The truck's front needs a green cover that one person can lift off after undoing two screws. Scuffs mustn't show another colour. 300 a year; no tool above EUR 10,000.

Heights are from the floor, x forward from the fork heel, y from the centre.

- Body line: sides at y = ±405, corners R100, front at x = 494 bowed at R2,600.
- Steel skirt below, top edge at 188.
- Side panels end at x = 245, rounded at R85 to their top, 1,126.
- Shoulders start at 1,128 and reach forward to x = 302.5.
- A black deck reaches down inside the cover to 1,032, its face 4.5 inside the body line.
- Two M6 threads behind the front: y = ±130, height 1,019.
- A recess, 150 wide, has its floor at 889 and must stay open.
- Four bonded tabs, designed separately, hold the rear edges.

Indoors, 5 to 40 °C.

The body line curves in one direction only, so the cover can be cut flat, holes included, and draped hot over a simple form. An injection mould of this size is far beyond the tool limit. Green ABS is coloured right through, so a scratch stays green. At 4 mm the cover weighs about 4 kg.

It hangs on its two screws and ends 4 mm above the skirt. ABS grows more than steel: over the 827 mm below the screws, 20 K makes about 1.3 mm. The rest of the gap is for weld tolerance. The 6.6 holes allow for the 0.4 mm between the screws.

The top edge is at 1,126 beside the shoulders, then falls in a smooth curve to 1,042 at the front. It still overlaps the deck by 10 mm there. The rear edges keep 2 mm from the side panels and follow their rounded corners at R87.

The notch for the recess is 182 wide and goes down to 883.

The model, in FreeCAD:

```python
"""Green cover."""

import math
import FreeCAD as App
import Part
from FreeCAD import Vector

SIDES = (-1, 1)  # near, far
CLEAR = {3: 3.4, 4: 4.5, 5: 5.5, 6: 6.6, 8: 9, 10: 11, 12: 13.5, 16: 17.5}  # clearance holes, ISO 273
HALF = 405
FRONT = 494
CORNER_R = 100
BOW_R = 2600
BOW = 6
SKIRT_TOP = 188
SHOULDER_TOP = 1198
PANEL_FRONT = 245
SIDE_TOP = 1126
SIDE_R = 85
GAP = 2
COVER_T, COVER_FRONT_Z, COVER_RAMP, NOTCH_HALF, NOTCH_Z, COVER_SCREW = 4, 1042, (320, 190), 91, 883, (130, 1019)
COVER_GAP = 4  # the cover hangs on its screws, clear of the skirt, and grows downward when warm


def sin(a):
    return math.sin(math.radians(a))


def cos(a):
    return math.cos(math.radians(a))


def tan(a):
    return math.tan(math.radians(a))


def outline(*points):
    """The edges round corners (u, v) or (u, v, radius), in order from the first corner."""
    arcs, marks = [], []
    for a, b, c in zip(points[-1:] + points[:-1], points, points[1:] + points[:1]):
        here = Vector(b[0], b[1], 0)
        if len(b) == 2:
            marks.append((here, here))
            arcs.append(None)
            continue
        back = (Vector(a[0], a[1], 0) - here).normalize()
        on = (Vector(c[0], c[1], 0) - here).normalize()
        half = math.degrees(back.getAngle(on)) / 2
        start, end = here + back * (b[2] / tan(half)), here + on * (b[2] / tan(half))
        middle = here + (back + on).normalize() * (b[2] / sin(half) - b[2])
        marks.append((start, end))
        arcs.append(Part.Arc(start, middle, end).toShape())
    edges = []
    for arc, p, q in zip(arcs, marks, marks[1:] + marks[:1]):
        if arc:
            edges.append(arc)
        if (p[1] - q[0]).Length > 1e-6:
            edges.append(Part.LineSegment(p[1], q[0]).toShape())
    return edges


def figure(*points):
    """A face inside corners (u, v) or (u, v, radius)."""
    return Part.Face(Part.Wire(outline(*points)))


def plan(rear, front=FRONT, inset=0.0):
    """The body seen from above, from the near side round the bowed front to the far side."""
    half, apex = HALF - inset, front - inset + (BOW_R - inset) * (1 / cos(BOW) - 1)
    corner, r = apex - half * tan(BOW), CORNER_R - inset
    return (rear, -half), (corner, -half, r), (apex, 0, BOW_R - inset), (corner, half, r), (rear, half)


def on_bow(y, inset=0.0, front=FRONT):
    """The place on the bowed front at y, and the normal there."""
    a = math.degrees(math.asin(y / BOW_R))
    normal = Vector(cos(a), sin(a), 0)
    return Vector(front - BOW_R, 0, 0) + normal * (BOW_R - inset), normal


def along(path, s):
    """The point and the direction at length s along a row of edges."""
    for e in path:
        if s <= e.Length:
            t = e.getParameterByLength(s)
            return e.valueAt(t), e.tangentAt(t)
        s -= e.Length


def cover_stations():
    """Places along the near half of the green cover's falling edge: point, direction of the wall, height of the edge."""
    path = outline(*plan(0))[:-1]
    step = sum(e.Length for e in path) / 600

    def nearest(p):
        return min(range(600), key=lambda k: (along(path, k * step)[0] - p).Length) * step

    a, b = nearest(Vector(COVER_RAMP[0], -HALF, 0)), nearest(on_bow(-COVER_RAMP[1])[0])
    for k in range(13):
        f = k / 12
        point, way = along(path, a + (b - a) * f)
        yield point, way, SIDE_TOP + (COVER_FRONT_Z - SIDE_TOP) * f * f * (3 - 2 * f)


rear, r = PANEL_FRONT - SIDE_R + 35, SIDE_R + GAP
stations = list(cover_stations())
sections = []
for point, way, z in stations:
    inward = Vector(-way.y, way.x, 0)
    corners = [(-12, z + 0.01), (16, z + 0.01), (16, SHOULDER_TOP), (-12, SHOULDER_TOP), (-12, z + 0.01)]
    sections.append(Part.makePolygon([point + inward * u + Vector(0, 0, v) for u, v in corners]))
ramp = Part.makeLoft(sections, True, False, False, 8)

# bent sheet
sheet = figure(*plan(rear), *plan(rear, inset=COVER_T)[::-1])
sheet.translate(Vector(0, 0, SKIRT_TOP + COVER_GAP))
cover = sheet.extrude(Vector(0, 0, SIDE_TOP - SKIRT_TOP - COVER_GAP))

# room for the panel, drawn in (x, z)
side = figure((0, 0), (PANEL_FRONT + GAP, 0), (PANEL_FRONT + GAP, SIDE_TOP + GAP, r), (0, SIDE_TOP + GAP))
side = side.rotated(Vector(0, 0, 0), Vector(1, 0, 0), 90).translated(Vector(0, HALF + 1, 0))
cover = cover.cut(side.extrude(Vector(0, -2 * (HALF + 1), 0)))

# falling edge
cover = cover.cut(ramp)
cover = cover.cut(ramp.mirror(Vector(0, 0, 0), Vector(0, 1, 0)))
reach = -stations[-1][0].y + 1
cover = cover.cut(Part.makeBox(41, 2 * reach, SHOULDER_TOP - COVER_FRONT_Z, Vector(FRONT - 40, -reach, COVER_FRONT_Z)))

# notch, drawn in (y, z)
notch = figure((-NOTCH_HALF, SIDE_TOP), (-NOTCH_HALF, NOTCH_Z, 8), (NOTCH_HALF, NOTCH_Z, 8), (NOTCH_HALF, SIDE_TOP))
notch = notch.rotated(Vector(0, 0, 0), Vector(1, 1, 1), 120).translated(Vector(FRONT - 20, 0, 0))
cover = cover.cut(notch.extrude(Vector(40, 0, 0)))

# screw holes
for s in SIDES:
    origin, normal = on_bow(s * COVER_SCREW[0], COVER_T + 1)
    cover = cover.cut(Part.makeCylinder(CLEAR[6] / 2, COVER_T + 2, origin + Vector(0, 0, COVER_SCREW[1]), normal))

result = cover.removeSplitter()
Part.show(result)
```
